This worm turns a bronze wheel in a camera head's joint and must hold the camera when power is off. The bought wheel has 60 teeth of module 1, right-handed and throated for a single-start worm of 16 mm pitch diameter; its teeth reach a radius of 31.06 at a centre distance of 38.06. Along the worm from the wheel's middle, two ball bearings, 6 mm in bore and 6 wide, have their inner faces at ±19.45; their inner rings are 10.2 across outside. A belt pulley, 6 in bore, sits from -31 to -47, with its set screw at -43.5, and the whole worm goes in through a 19 mm bore. The joint gives up to 8 N m with a quarter of the torque passing the worm, at up to 150 rpm in grease. 4,000 are needed a year.

Steel sliding on bronze calls for a hard, smooth, true thread. I take 42CrMo4 bar that is already toughened, so no quench warps the worm after cutting. It is turned and threaded, its journals and shoulders are ground, and its flanks polished.

One start on a 16 mm pitch diameter gives a lead angle of 3.6°, well under the friction angle, so the wheel cannot drive it back. The thread is 18 mm over its tips, which passes the 19 mm bore. It is 22 mm long over its bevelled ends, as long as the chord over which the wheel's teeth reach it.

Necks of 9 mm form shoulders for the bearings and stay inside their 10.2 mm inner rings. The journals are 6.006 mm for a light press; the pulley's seat is 5.98, so it slides on. A flat 7 mm long lies under the set screw.

Torque is 8/(60 × 0.25) = 0.53 N m, or 12.6 MPa in the 6 mm shaft and a little more at the flat.

The model, in build123d:

```python
"""Worm. Single start, right-handed; the pulley's end points to -z. Cut in toughened bar, so no quench warps it; seats ground, flanks polished."""

from math import asin, cos, degrees, pi, radians, tan
from build123d import *

MODULE = 1
WORM_PITCH_D = 16
PRESSURE = 20
LEAD_ANGLE = degrees(asin(MODULE / WORM_PITCH_D))
WORM_LEAD = pi * MODULE / cos(radians(LEAD_ANGLE))
WORM_L, WORM_NECK_D, WORM_GROOVE_FLOOR = 22, 9, 0.7
JOURNAL_D = 6
WORM_BEARING_W = 6
WORM_SEAT_D, PULLEY_SEAT_D = JOURNAL_D + 0.006, JOURNAL_D - 0.02  # m5 in the bearings, and a slip fit in the pulley
SPRING_H = 0.55
CARRIER_GAP = 20
CARRIER_FACE = CARRIER_GAP + WORM_BEARING_W
WORM_SHOULDER = CARRIER_GAP - SPRING_H
WORM_SEAT_END = CARRIER_FACE - SPRING_H
PULLEY_Y, PULLEY_L, PULLEY_SCREW, SHAFT_FLAT = -31, 16, 12.5, 0.5


def slope(angle):
    return tan(radians(angle))


def turned(*profile):
    """A solid of revolution about z from (diameter, z) corners."""
    with BuildPart() as body:
        with BuildSketch(Plane.XZ):
            Polygon(*[(d / 2, z) for d, z in profile], align=None)
        revolve(axis=Axis.Z)
    return body.part


def span(x, y, z):
    """A block between limits."""
    with BuildPart() as block:
        with Locations((min(x), min(y), min(z))):
            Box(max(x) - min(x), max(y) - min(y), max(z) - min(z), align=Align.MIN)
    return block.part


WORM_TIP_D, WORM_ROOT_D = WORM_PITCH_D + 2 * MODULE, WORM_PITCH_D - 2.5 * MODULE
WORM_END = PULLEY_Y - PULLEY_L
WORM_FLAT = (WORM_END, PULLEY_Y - PULLEY_SCREW + 3.5)

root, rise = WORM_ROOT_D / 2, 2.25 * MODULE + 0.2
wide = WORM_GROOVE_FLOOR / 2 + rise * slope(PRESSURE)
with BuildPart() as groove:
    with BuildSketch(Plane.XZ):
        Polygon((root, -WORM_GROOVE_FLOOR / 2), (root + rise, -wide), (root + rise, wide), (root, WORM_GROOVE_FLOOR / 2), align=None)
    with BuildLine():
        Helix(WORM_LEAD, WORM_LEAD, root)
    sweep(is_frenet=True)
with BuildPart() as worm:
    add(turned((0, WORM_END), (PULLEY_SEAT_D - 0.8, WORM_END), (PULLEY_SEAT_D, WORM_END + 0.4), (PULLEY_SEAT_D, -WORM_SEAT_END - 1), (WORM_SEAT_D, -WORM_SEAT_END),
               (WORM_SEAT_D, -WORM_SHOULDER), (WORM_NECK_D, -WORM_SHOULDER), (WORM_NECK_D, -WORM_L / 2 - 2),
               (WORM_ROOT_D - 1, -WORM_L / 2), (WORM_TIP_D, 1.5 - WORM_L / 2), (WORM_TIP_D, WORM_L / 2 - 1.5), (WORM_ROOT_D - 1, WORM_L / 2), (WORM_NECK_D, WORM_L / 2 + 2),
               (WORM_NECK_D, WORM_SHOULDER), (WORM_SEAT_D, WORM_SHOULDER), (WORM_SEAT_D, WORM_SEAT_END), (WORM_SEAT_D - 0.8, WORM_SEAT_END + 0.4), (0, WORM_SEAT_END + 0.4)))
    for k in range(-4, 4):
        with Locations((0, 0, k * WORM_LEAD)):
            add(groove.part, mode=Mode.SUBTRACT)
    add(span((-JOURNAL_D, JOURNAL_D), (-JOURNAL_D, SHAFT_FLAT - JOURNAL_D / 2), WORM_FLAT), mode=Mode.SUBTRACT)

result = worm.part
```
